- Joins a T-tail's tailplane to the two spars of the fin.
- Datum: the front spar's rear face, at the fin's top. The rear spar's front face is 152 mm aft there and leans 3.3°, top aft.
- Inside the fin skins there are 20.5 mm at the datum, 22.4 mm a further 12 mm aft, and 13.2 mm at the rear spar.
- The tailplane stands on four 12 mm posts with M5 screws, 80 and 140 mm aft, 13 mm each side. It must always return to the same place.
- A 14 mm electrical plug comes up 110 mm aft. A 6 mm air probe passes 21 mm below the top.
- A fairing covers the joint: 283 mm long from 48 mm ahead, at most 46 wide.
- Tail lift is 330 N up or down, or 165 N on one half, 440 mm out.
- 12 a year.

Lift on one half rolls the joint with 165 × 0.44 = 73 N·m, inside a fin with little more than 20 mm of room. Glue alone shouldn't carry that, so the plate is milled from one 7075 block with a lug for each spar.

The plate is 8 mm thick and follows the fairing's foot. Its four M5 threads take the tailplane; at 26 mm across, the roll puts about 1.4 kN on each loaded screw. Two 4 mm dowels, offset to different sides, fix the position.

Both lugs are 12 mm long and 41 deep. The front one fills the space between the skins at the top and has two M5 threads 28 mm apart. If it took all the roll, each would see 73 / 0.028 = 2.6 kN in shear, which M5 screws carry. The rear lug is 13 mm wide and has two M4 threads; its back leans with the spar, which leaves it 9.6 mm long at the foot. M3 threads in the front lug's flanks also hold the skins, and a 6.2 mm hole passes the probe. The skins spread downward and stand 0.6 mm off each flank at the M3 screws, and up to 1.7 mm at the lug's foot; thickened glue must fill that gap and set before the screws are tightened, or they pull the skins in.

The model, in CadQuery:

```python
"""Fin top plate. One piece with a lug for each of the fin's spars, so that screws carry the tailplane's lift and roll into both.

x runs aft, with the front spar's rear face at x = 2235; z runs up from the fin's top, where the plate's underside lies.
"""

import math
import cadquery as cq


def sind(a): return math.sin(math.radians(a))


def cosd(a): return math.cos(math.radians(a))


def tand(a): return math.tan(math.radians(a))


PORT, STARBOARD = -1, 1
PITCH = {3: 0.5, 4: 0.7, 5: 0.8, 6: 1, 8: 1.25, 10: 1.5}
TIGHT = 0.02  # interference of pins and bearings
PLY = 6
FIREWALL_X = 2235

TAIL_SCREWS = [(x, y) for x in (2315, 2375) for y in (-13, 13)]
TAIL_DOWELS = [(2280, 13), (2410, -10)]
TAIL_PLUG_X = 2345
TAIL_PLUG_D = 14
FIN_RAKE, FIN_Z, FIN_TOP, FIN_PLATE = 3.3, 637, 1001, 8
FIN_ROOT = 401  # chord at y = 0
FIN_TAPER = 0.37  # chord lost a millimetre of span
FIN_THICK = 0.105
FIN_COVE = 0.72  # share of the chord ahead of the control surfaces
FIN_WALL = 1.95
FIN = cq.Plane((2372, 0, FIN_Z - FIN_TOP), (cosd(FIN_RAKE), 0, -sind(FIN_RAKE)), (0, -1, 0))
LUG_LENGTH, LUG_DEPTH, FRONT_LUG_HALF, REAR_LUG_HALF = 12, 41, (10.2, 11.2), 6.5  # the top plate's two lugs
FRONT_LUG_SCREWS = (995, 967)
REAR_LUG_SCREWS = (355, 332)
FIN_SIDE_SCREW = (FIREWALL_X + LUG_LENGTH / 2, 988)
PROBES = (953, 980)
PROBE_D = 6
CAP = [(2187, 13, 1034), (2205, 18, 1042), (2245, 22, 1050), (2305, 23, 1054), (2390, 21, 1042), (2470, 5, 1036)]  # x, half width, top
DOWEL = (4, 16)


def blind_thread(d, depth):
    """Tapped hole, with the tap drill's run-out and point under the thread."""
    core, end = (d - PITCH[d]) / 2, depth + 2 * PITCH[d]
    return (
        cq.Workplane("XZ")
        .polyline([(0, 0), (d / 2, 0), (d / 2, -depth), (core, -depth), (core, -end), (0, -end - core / tand(59))])
        .close()
        .revolve(360, (0, 0), (0, 1))
    )


def lug_side_mouth(side):
    """A place on the inside of the fin's skin, with z along its normal."""
    x, z = FIN_SIDE_SCREW
    p = FIN.toLocalCoords(cq.Vector(x, 0, z - FIN_TOP))
    chord = FIN_ROOT - FIN_TAPER * p.y
    u = p.x / chord + FIN_COVE
    half = 5 * FIN_THICK * (0.2969 * math.sqrt(u) - 0.126 * u - 0.3516 * u ** 2 + 0.2843 * u ** 3 - 0.1015 * u ** 4)  # NACA four-digit thickness
    slope = 5 * FIN_THICK * (0.2969 / (2 * math.sqrt(u)) - 0.126 - 2 * 0.3516 * u + 3 * 0.2843 * u ** 2 - 4 * 0.1015 * u ** 3)
    outward = cq.Vector(-slope, 0, side).normalized()
    mouth = cq.Vector(p.x, p.y, side * half * chord) - outward * FIN_WALL
    return cq.Location(FIN) * cq.Location(cq.Plane(mouth, normal=outward))


REAR_LUG_X = FIN.origin.x + (FIN_TOP - FIN_Z) * tand(FIN_RAKE) - PLY / cosd(FIN_RAKE)  # where the rear spar's front meets the plate

edge = [(x, half) for x, half, _ in CAP]
plate = (
    cq.Workplane("XY")
    .polyline(edge + [(x, -half) for x, half in reversed(edge)])
    .close()
    .pushPoints(TAIL_SCREWS)
    .circle(5 / 2)
    .pushPoints(TAIL_DOWELS)
    .circle((DOWEL[0] - TIGHT) / 2)
    .pushPoints([(TAIL_PLUG_X, 0)])
    .circle((TAIL_PLUG_D + 0.1) / 2)
    .extrude(FIN_PLATE)
)

front_lug = (
    cq.Workplane("XY")
    .polyline([
        (FIREWALL_X, -FRONT_LUG_HALF[0]),
        (FIREWALL_X + LUG_LENGTH, -FRONT_LUG_HALF[1]),
        (FIREWALL_X + LUG_LENGTH, FRONT_LUG_HALF[1]),
        (FIREWALL_X, FRONT_LUG_HALF[0]),
    ])
    .close()
    .extrude(-LUG_DEPTH)
)

rear_lug = (
    cq.Workplane("XZ")
    .polyline([
        (REAR_LUG_X - LUG_LENGTH, 0),
        (REAR_LUG_X, 0),
        (REAR_LUG_X - LUG_DEPTH * tand(FIN_RAKE), -LUG_DEPTH),
        (REAR_LUG_X - LUG_LENGTH, -LUG_DEPTH),
    ])
    .close()
    .extrude(REAR_LUG_HALF, both=True)
)

front_holes = (
    cq.Workplane("YZ", origin=(FIREWALL_X - 2, 0, 0))
    .pushPoints([(0, z - FIN_TOP) for z in FRONT_LUG_SCREWS])
    .circle(5 / 2)
    .extrude(LUG_LENGTH + 3)
)

probe_way = (
    cq.Workplane("YZ", origin=(FIREWALL_X - 2, 0, 0))
    .center(0, PROBES[1] - FIN_TOP)
    .circle((PROBE_D + 0.2) / 2)
    .extrude(LUG_LENGTH + 3)
)

# square to the raked rear spar
rear_holes = (
    cq.Workplane(cq.Plane(FIN.toWorldCoords((-PLY - LUG_LENGTH - 1, 0, 0)), FIN.yDir, FIN.xDir))
    .pushPoints([(y, 0) for y in REAR_LUG_SCREWS])
    .circle(4 / 2)
    .extrude(LUG_LENGTH + 3)
)

part = plate.union(front_lug).union(rear_lug).cut(front_holes).cut(rear_holes).cut(probe_way)

tap = blind_thread(3, 7).val()
for side in (PORT, STARBOARD):
    part = part.cut(cq.Workplane(obj=tap.moved(lug_side_mouth(side))))

result = part
```
